Inside a mobile robot, two circuit boards of 96 x 136 and 60 x 110 mm lie side by side, 7.7 mm above a support that this part provides. It rests on two steel bridges, each 41 mm wide, with their inner edges 124 mm apart and upturned ends 177 mm apart. Taking x from the robot's middle and y from the wheel axle, the bridges have M5 threads at x = ±88, y = 21 and -95. Screw heads up to 13.6 mm across stand on them at x = ±88, y = 0 and ±42, and must stay reachable from above. The boards are centred at x = 31 and -49, y = -31.5. Their screw holes lie 4.5 mm inside the edges: one in each corner and, on the larger board, one midway along each long side and one at x = 26, y = 32. Plugs are pushed onto the boards with up to 50 N. The air is dry and fan-blown; 300 are needed a year.

A flat plate is enough, because the bridges already give two level supports. It is laser-cut from 2.3 mm 5052 aluminium, which can stay bare indoors and is soft enough for pressed-in standoffs.

Pushing a plug home at mid-span bends it by 50 × 124³ / (48 × 70,000 × 164) = 0.17 mm if the full depth shares the load, little enough for the boards.

The plate is 206 x 166 mm: out to the bridges' outer edges, and short enough to drop between their upturned ends and clear the bends. Six 15 mm holes let the screw heads through, so that the plate lies flat and the screws can be turned with it in place. Four 5.5 mm holes fix it, and eleven 4.2 mm holes take the standoffs, seven for the larger board and four for the smaller.

CAD program (build123d, mm):

```python
"""Tray. z = 0 lies on the bridges; the wheel axle is at y = 5."""

from build123d import *

TRAY_T = 2.28
CLEAR = {2.5: 2.9, 3: 3.4, 4: 4.5, 5: 5.5, 6: 6.6}  # clearance holes
CLINCH = {3: (4.2, 6.3, 1.5), 4: (5.4, 7.9, 2), 5: (6.4, 8.7, 2)}  # shank, body, height
AXLE_Y = 5
POST_X = 88
POST_PITCH = 84
CARRIERS = [(s * POST_X, AXLE_Y) for s in (1, -1)]
POSTS = [(x, y + t * POST_PITCH / 2) for x, y in CARRIERS for t in (1, -1)]
BAY_REAR = -118
BAY_FRONT = 65
BULKHEAD_X = 103
TRAY_Y = (-110, 56)
TRAY_SCREWS = [(s * POST_X, y) for s in (1, -1) for y in (-90, 26)]
POST_SCREW_WAY = 15  # for the screw heads on the bridges
BOARD_EDGE = 4.5
BOARD_Y = (BAY_REAR + BAY_FRONT) / 2
POWER_AT, POWER_SIZE, CONTROL_AT, CONTROL_SIZE = (31, BOARD_Y), (96, 136), (-49, BOARD_Y), (60, 110)  # centre and size of the larger and the smaller board
POWER_HOLES = [(s * (POWER_SIZE[0] / 2 - BOARD_EDGE), t * (POWER_SIZE[1] / 2 - BOARD_EDGE)) for s in (1, -1) for t in (1, 0, -1)]
POWER_HOLES += [(-5, POWER_SIZE[1] / 2 - BOARD_EDGE)]  # between the two heavy plugs
CONTROL_HOLES = [(s * (CONTROL_SIZE[0] / 2 - BOARD_EDGE), t * (CONTROL_SIZE[1] / 2 - BOARD_EDGE)) for s in (1, -1) for t in (1, -1)]
STANDOFFS = [(x + u, y + v) for (x, y), spots in ((POWER_AT, POWER_HOLES), (CONTROL_AT, CONTROL_HOLES)) for u, v in spots]


def patch(plane, u, v, r=0):
    """A rectangle from u[0] to u[1] and from v[0] to v[1], with corners of radius r."""
    with BuildSketch(plane) as area:
        with Locations((sum(u) / 2, sum(v) / 2)):
            Rectangle(abs(u[1] - u[0]), abs(v[1] - v[0]))
        if r:
            fillet(area.vertices(), r)
    return area.sketch


with BuildPart() as tray:
    extrude(patch(Plane.XY, (-BULKHEAD_X, BULKHEAD_X), TRAY_Y, 3), TRAY_T)
    for d, spots in ((POST_SCREW_WAY, POSTS + CARRIERS), (CLEAR[5], TRAY_SCREWS), (CLINCH[3][0], STANDOFFS)):
        with Locations(*spots):
            Hole(d / 2)

result = tray.part
```
